The case of our pressure gauge has a hole at the top for filling it with glycerine. The part that closes this hole has three jobs:

1. Keep the case tight to IP65, dry or filled, and come out by hand for topping up.
2. Let a filled case breathe: the fitter opens a small vent in it with cutters, once the gauge is installed.
3. Act as the safety valve. If the pressure tube inside bursts, it must leave the hole at about 50 kPa, before the window is pushed out.

The hole is 13 mm across, in stainless sheet 0.7 mm thick, at the middle of a flat 19 mm across. Outside, stay within 5.7 mm of the flat, so that the front ring protects the part. Inside there is 13 mm of room.

It is washed with soapy water and sees -60 to +60 °C dry, -15 to +60 °C filled. Make 60,000 a year.

A soft plug that snaps into the hole can seal, vent and let go, with no spring or thread. Silicone stays flexible down to about -60 °C and suits glycerine.

**Seal.** The neck is 13.6 mm across, so the hole squeezes it by 0.3 mm on each side. A 17 mm flange sits on the flat and is drawn 0.2 mm into it.

**Hold and release.** Behind the sheet a bead of 14.6 mm grips 0.8 mm past the hole's edge. Below it the plug tapers to 12.4 mm, so it finds the hole by itself. The plug is hollow, with a 2 mm wall at the neck, so that the bead can fold inward. At 50 kPa the push is 0.05 x π x 6.5² = 6.6 N; whether the bead lets go there is to be tested.

**Vent.** A nipple rises to 5.2 mm, inside the 5.7 mm allowed. The hollow runs up into its foot, so a cut less than 1 mm above the flange opens a vent about 1.4 mm across.

It is compression moulded and parted at the flange; the bead strips out of the mould.

The part in FreeCAD (millimetres):

```python
"""Fill plug. Hollow up into its nipple, which is clipped off to vent a filled case; if the tube bursts, it blows out before the window."""

import FreeCAD as App
import Part
from FreeCAD import Vector

WALL = 0.7
FILL_D = 13
PLUG_SEAT = -0.2


def turned(*points):
    """Revolves (radius, z) points about Z."""
    outline = [Vector(r, 0, z) for r, z in points]
    profile = Part.Face(Part.makePolygon(outline + outline[:1]))
    return profile.revolve(Vector(0, 0, 0), Vector(0, 0, 1), 360)


neck = FILL_D / 2 + 0.3

result = turned((0, 5.2), (0.4, 5.2), (2.3, 1.4), (8.5, 1.4), (8.5, PLUG_SEAT), (neck, PLUG_SEAT), (neck, -WALL), (neck + 0.5, -WALL - 0.3),
              (neck + 0.5, -1.8), (neck - 0.6, -3.2), (neck - 2, -3.2), (neck - 2, 0), (0.8, 0.4), (0.7, 2.4), (0, 2.4))  # bead and hollow
Part.show(result)
```
